You're designing the fixed foot of a robot arm that hangs from a beam. The beam's face is z = 0; z points down along the arm's first axis, x forward.

- **Beam:** four M16 on a 296 mm square; 12 mm dowels at (−160, 105) and (160, −105).
- **Reducer:** its 140 mm output seats at z = 62, with nine M10 on a 112 mm circle, screwed from the beam's side. It reaches to z = 150.
- **Cables:** a 55 mm tube on the axis, held by three M5 on a 72 mm circle, and a round pan, 294 mm across, between z = 0 and 44, held by three M4 on a 164 mm circle.
- **Plugs:** a 200 x 120 mm plate at x = −290, centred at z = 86.
- **Battery:** an 84 x 170 mm hatch on the plug box at z = 150, centred at x = −238, with two M8. It carries the encoders' battery board.
- **Grease:** the deck closes the top of the reducer's grease room. Air and old grease leave there, by a passage to an M14x1.5 plug in the drum's side.
- **Stop:** the turning part's skirt starts at z = 152, but its hub, 240 mm across, reaches up inside the foot to z = 125. The skirt's pin, in a 34 mm sleeve, runs at radius 143 and reaches up to z = 140. It must be stopped between 167° and 170° either way from +x.

Loads: 2 kN m tilting, 1.2 kN m about the axis. Dusty workshop; 200 a year.

The part has to join a flat flange, a stiff deck, a hollow drum and a plug box. Ductile iron, sand-cast round one core, gives all of that in one piece without a die.

The flange is 350 mm square and 22 thick. Its beam side is relieved between the corners, so it stands on four feet. Tilting is worst toward a corner, where it puts 2,000 / (0.296 × √2) = 4.8 kN on one M16, which is little. One dowel has a round hole and the other a slot that points at it, so small errors in spacing don't bind.

The deck between cable pan and reducer is 18 mm thick. The drum's wall is about 10 mm.

The stop is a track milled into the rim, with a 24 mm lug left standing at −x. The sleeve touches it when the pin is 12 + 17 = 29 mm off the lug's middle: asin(29/143) = 11.7°, or 168.3° from the front.

The beam side is milled first; deck, rim and track are then cut from it.

The part in CadQuery (millimetres):

```python
"""Base, drawn upright: z, which points down on the hanging arm, is up here, so "under" and "below" mean toward the beam."""

import math
import cadquery as cq

M4, M5 = (4, 3.3, 1.4), (5, 4.2, 1.6)  # thread, its drill, and how far the drill goes on beyond the thread
STOCK = 2.5  # machining stock on castings
LEAD_IN = 0.5  # chamfer at each seat's mouth
WIDE = 0.02
SLIP = 0.03  # what a dowel's second hole is wider by
DRAFT = 1.5


def level(z):
    return cq.Workplane("XY", origin=(0, 0, z))


def under(z):
    """The plane at z, seen from below."""
    return cq.Workplane(cq.Plane((0, 0, z), (1, 0, 0), (0, 0, -1)))


def polar(r, angle):
    return r * math.cos(math.radians(angle)), r * math.sin(math.radians(angle))


def radial(angle, r, z):
    """A place at radius r, with its z pointing away from the axis."""
    return cq.Workplane(cq.Plane((*polar(r, angle), z), (0, 0, 1), (*polar(1, angle), 0)))


def spin(profile):
    """Revolves a half section (r, z) about z. A third number rounds the corner."""
    points = [p[:2] for p in profile]
    section = cq.Sketch().polygon(points + points[:1])
    for r, z, size in [p for p in profile if len(p) > 2]:
        section = section.reset().vertices(cq.selectors.NearestToPointSelector((r, z, 0))).fillet(size)
    return cq.Workplane("XZ").placeSketch(section).revolve(360, (0, 0), (0, 1))


def block(x0, x1, y0, y1, z0, z1):
    return cq.Workplane("XY").box(x1 - x0, y1 - y0, z1 - z0, centered=False).translate((x0, y0, z0))


def drill(at, depth, d, core, beyond=0):
    """Cutters for blind holes. Each place lies in the face that the tool enters, with z pointing out."""
    half = [(0, 0.2), (d / 2, 0.2), (d / 2, -depth)]
    if core < d:
        half += [(core / 2, -depth), (core / 2, -depth - beyond)]
    tool = spin(half + [(0, -depth - beyond - 0.3 * core)]).val()
    return at.eachpoint(lambda loc: tool.moved(loc), True)


BASE_FLANGE = 22
BASE_DOWELS, DOWEL = [(-160, 105), (160, -105)], 12
BASE_SIDE, BASE_R, BASE_TOP = 350, 170, 150
BASE_WALL = 9
BOX_REAR, BOX_HALF, BOX_COLLAR = -290, 105, (-184, 10)  # the collar round the box's root: where it ends, and how far it stands out
BAND_Z, BAND_STEP = 124, 1.5  # the band round the drum's rim steps in, so that the pattern draws
DECK, RIM_UNDER, RIM_BORE = 44, 126, 250  # underside of the reducer's deck and of the base's rim
J1_FACE, J1_OUTPUT = 62, 140
J1_SEAL = 55
PAN_ANGLE = 220
DECK_FACED = 140
TRACK_R, TRACK_FLOOR, TRACK_CORNER, STOP_LUG = 161.5, 138, 10, 24
PLUG_Z = 86
PLUG_FACE = cq.Plane((BOX_REAR, 0, PLUG_Z), (0, 1, 0), (-1, 0, 0))
HATCH_X = -238
HATCH_WINDOW = (62, 124)
DOWEL_DEEP = 14
VENT_ANGLE = -120
VENT_R = 34
VENT_Z = DECK + 9
VENT_PLUG = 14
VENT_RIB = 26

# The casting's skin, parted at the flange's top
band, rim = (BASE_R - math.tan(math.radians(DRAFT)) * (z - BASE_FLANGE) for z in (BAND_Z, BASE_TOP))
flange = (under(BASE_FLANGE).placeSketch(cq.Sketch().rect(BASE_SIDE, BASE_SIDE).vertices().fillet(22))
          .extrude(BASE_FLANGE + STOCK, taper=DRAFT))
drum = spin([(0, BASE_FLANGE), (BASE_R + 3, BASE_FLANGE), (BASE_R, BASE_FLANGE + 5, 6), (band, BAND_Z),
             (band - BAND_STEP, BAND_Z + BAND_STEP), (rim - BAND_STEP, BASE_TOP + STOCK, 3), (0, BASE_TOP + STOCK)])
collar = (cq.Workplane("XY", origin=((BOX_COLLAR[0] - 100) / 2, 0, BASE_FLANGE))
          .placeSketch(cq.Sketch().rect(-100 - BOX_COLLAR[0], 2 * (BOX_HALF + BOX_COLLAR[1])).vertices().fillet(14))
          .extrude(BASE_TOP - 12 - BASE_FLANGE, taper=DRAFT)
          .faces(">Z").edges().fillet(6))
box = (cq.Workplane("XY", origin=((BOX_REAR - 20 - 100) / 2, 0, BASE_FLANGE))
       .rect(-100 - (BOX_REAR - 20), 2 * BOX_HALF)
       .extrude(BASE_TOP + STOCK - BASE_FLANGE, taper=DRAFT)
       .faces(">Z").edges("|X").fillet(8))
base = flange.union(drum).union(collar).union(box)
for size in ((400, 130), (130, 400)):  # reliefs between the four feet
    base = base.cut(level(-STOCK).rect(*size).extrude(8 + STOCK, taper=25))
base = base.intersect(block(BOX_REAR, 200, -200, 200, 0, BASE_TOP))

# The room inside
well = BASE_R - BASE_WALL - 3
below = spin([(0, -40), (150, -40), (150, DECK - STOCK, 10), (0, DECK - STOCK)])
above = spin([(0, J1_FACE + 3 + STOCK), (86, J1_FACE + 3 + STOCK), (96, DECK + 12, 8), (well, DECK + 12, 8), (well, RIM_UNDER, 6),
              (RIM_BORE / 2 - STOCK, RIM_UNDER), (RIM_BORE / 2 - STOCK, BASE_TOP + 30), (0, BASE_TOP + 30)])
vent_rib = block(80, BASE_R, -VENT_RIB / 2, VENT_RIB / 2, DECK, J1_FACE + 3).rotate((0, 0, 0), (0, 0, 1), VENT_ANGLE)
base = (
    base.cut(below)
    .cut(above.cut(vent_rib))
    .cut(block(BOX_REAR + 16, -166, -BOX_HALF + 12, BOX_HALF - 12, BASE_FLANGE + 9, BASE_TOP - 14).edges("|X").fillet(8))
    .cut(block(BOX_REAR - 20, BOX_REAR + 30, -80, 80, PLUG_Z - 42, PLUG_Z + 42).edges("|X").fillet(8))
    .cut(block(-170, -100, -50, 50, 32, 110).edges("|Z").fillet(12))  # the harness's way under the deck
    .cut(cq.Workplane("XY", origin=(HATCH_X, 0, BASE_TOP - 20)).rect(*HATCH_WINDOW).extrude(50).edges("|Z").fillet(8))
)

# The stop's track
track = (cq.Sketch().circle(TRACK_R)
         .push([(-TRACK_R, 0)]).rect(120, STOP_LUG, mode="s")
         .reset().vertices("<X").fillet(TRACK_CORNER))
base = base.cut(level(TRACK_FLOOR).placeSketch(track).extrude(30))

# Machined seats
output_r, seal_r = (J1_OUTPUT + WIDE) / 2, J1_SEAL / 2
base = (
    base.cut(spin([(0, J1_FACE + 15), (85, J1_FACE + 15), (85, J1_FACE + 3),
                   (output_r + LEAD_IN, J1_FACE + 3), (output_r, J1_FACE + 3 - LEAD_IN), (output_r, J1_FACE),
                   (seal_r + LEAD_IN, J1_FACE), (seal_r, J1_FACE - LEAD_IN), (seal_r, DECK - 6), (0, DECK - 6)]))
    .cut(spin([(0, DECK - 12), (DECK_FACED / 2, DECK - 12), (DECK_FACED / 2, DECK),
               (seal_r + LEAD_IN, DECK), (seal_r, DECK + LEAD_IN), (seal_r, DECK + 3), (0, DECK + 3)]))
    .cut(level(RIM_UNDER - 8).circle(RIM_BORE / 2).extrude(40))
)

# Dowels
slot_angle = math.degrees(math.atan2(BASE_DOWELS[1][1], BASE_DOWELS[1][0]))
slot_wide = DOWEL + 2 * SLIP
base = (
    base.cut(level(0).pushPoints(BASE_DOWELS[1:]).slot2D(4 + slot_wide, slot_wide, slot_angle).extrude(DOWEL_DEEP))
    .cut(drill(under(0).pushPoints([(x, -y) for x, y in BASE_DOWELS[:1]]), DOWEL_DEEP, DOWEL + SLIP, 11.85, 1))
)

# Through holes
base = (
    base.cut(level(0).rarray(296, 296, 2, 2).circle(17.5 / 2).extrude(BASE_FLANGE))
    # they hold the casting on the mill, and drain the deck
    .cut(level(DECK - STOCK).polarArray(216 / 2, 45, 360, 4).circle(8 / 2).extrude(12 + STOCK))
    .cut(level(DECK).polarArray(112 / 2, 20, 360, 9).circle(11 / 2).extrude(J1_FACE - DECK))
    .cut(level(BASE_TOP).pushPoints([(HATCH_X, -73), (HATCH_X, 73)]).circle(8 / 2).extrude(-14))
)

# Blind holes
vent = drill(radial(VENT_ANGLE, BASE_R, VENT_Z), 16, VENT_PLUG, VENT_PLUG - 1.5, BASE_R - VENT_R - 17)
vent_riser = drill(level(J1_FACE).pushPoints([polar(VENT_R, VENT_ANGLE)]), J1_FACE - VENT_Z, 8, 8)
tube_screws = drill(under(DECK).polarArray(72 / 2, 60, 360, 3), 12, *M5)
pan_screws = drill(under(DECK - STOCK).polarArray(164 / 2, 70 - PAN_ANGLE, 360, 3), 9.5, *M4)
plug_plate_screws = drill(cq.Workplane(PLUG_FACE).pushPoints([(u, v) for u in (-91, 0, 91) for v in (-51, 51)]), 10, *M5)
plug_screws = drill(cq.Workplane(PLUG_FACE).pushPoints([(x + u, v) for x in (-30, 30) for u in (-16, 16) for v in (-51.5, 51.5)]),
                    4, 6, 6)  # room for the screws' tips
# Each joint has one on either side of its seam. At the axis's zero the two lie in line, and take the pins of the mastering gauge.
zero_hole = drill(radial(0, BASE_R - 4, RIM_UNDER + 5), 6, 4, 3.8, 0.01)
for cutters in (vent, vent_riser, tube_screws, pan_screws, plug_plate_screws, plug_screws, zero_hole):
    base = base.cut(cutters)

result = base
```
